The lifting unit of a dosing machine is closed at its top by this part, which also carries the joints of the resin hoses.

- Origin: middle of the unit's front edge, x to the right, y to the rear.
- Below it stand two folded covers that together enclose 130 x 150 mm. Their upper edges are level with four pillars.
- The pillars have M4 threads at x ±55, y 34 and 139.
- Two hose blocks, 20 x 62 mm, stand on top at x ±45. Their M4 threads, 6 mm deep, open downward at y 77 and 104.
- The hoses pull up to 50 N sideways at each block, 120 mm above.
- A belt drive runs between x ±16, 12 mm below.
- Hands reach it when hoses are changed.
- 120 a year.

A flat lid screwed to the pillars can do both jobs, so I use a 3 mm plate of 6061-T6, laser-cut and tumbled to take the sharpness off its edges.

It measures 130 x 150 mm with 3 mm corners, the same outline as the covers. It closes them without an overhang that could catch a hose.

The hose pull decides the thickness. One block brings 50 N × 120 mm = 6 N m. If half the plate's width carries it, the section modulus is 65 × 3² / 6 = 97 mm³ and the stress at most 62 MPa. With 1.5 mm it would be four times that, and the hoses would visibly rock the lid.

The hose blocks are screwed on from below through 4.5 mm holes. An M4 x 8 screw then enters the block by 5 mm of the 6 available. Its heads lie at x ±45, well beside the belt. Four more 4.5 mm holes take the pillar screws from above, so lid and hose blocks lift off together.

CAD program (CadQuery, mm):

```python
"""Z cap. The unit's front edge lies at y = 540 here, and the lid's top at z = 0."""

from itertools import product as grid
import cadquery as cq

BOTH = (-1, 1)
CLEAR = {3: 3.4, 4: 4.5, 5: 5.5, 6: 6.6, 8: 9}
Z_W = 130
Z_FRONT = 540
CAP_T = 3
HOOD_REAR = 690
PILLARS = list(grid((-55, 55), (574, 679)))
TEE_X = 45
TEE_Y = 640
TEE_SCREWS = (-23, 4)

tee_holes = [(s * TEE_X, TEE_Y + y) for s in BOTH for y in TEE_SCREWS]

result = (
    cq.Workplane("XY")
    .center(0, (Z_FRONT + HOOD_REAR) / 2)
    .rect(Z_W, HOOD_REAR - Z_FRONT)
    .extrude(-CAP_T)
    .edges("|Z")
    .fillet(3)
    .cut(
        cq.Workplane("XY")
        .pushPoints(PILLARS + tee_holes)
        .circle(CLEAR[4] / 2)
        .extrude(-CAP_T)
    )
)
```
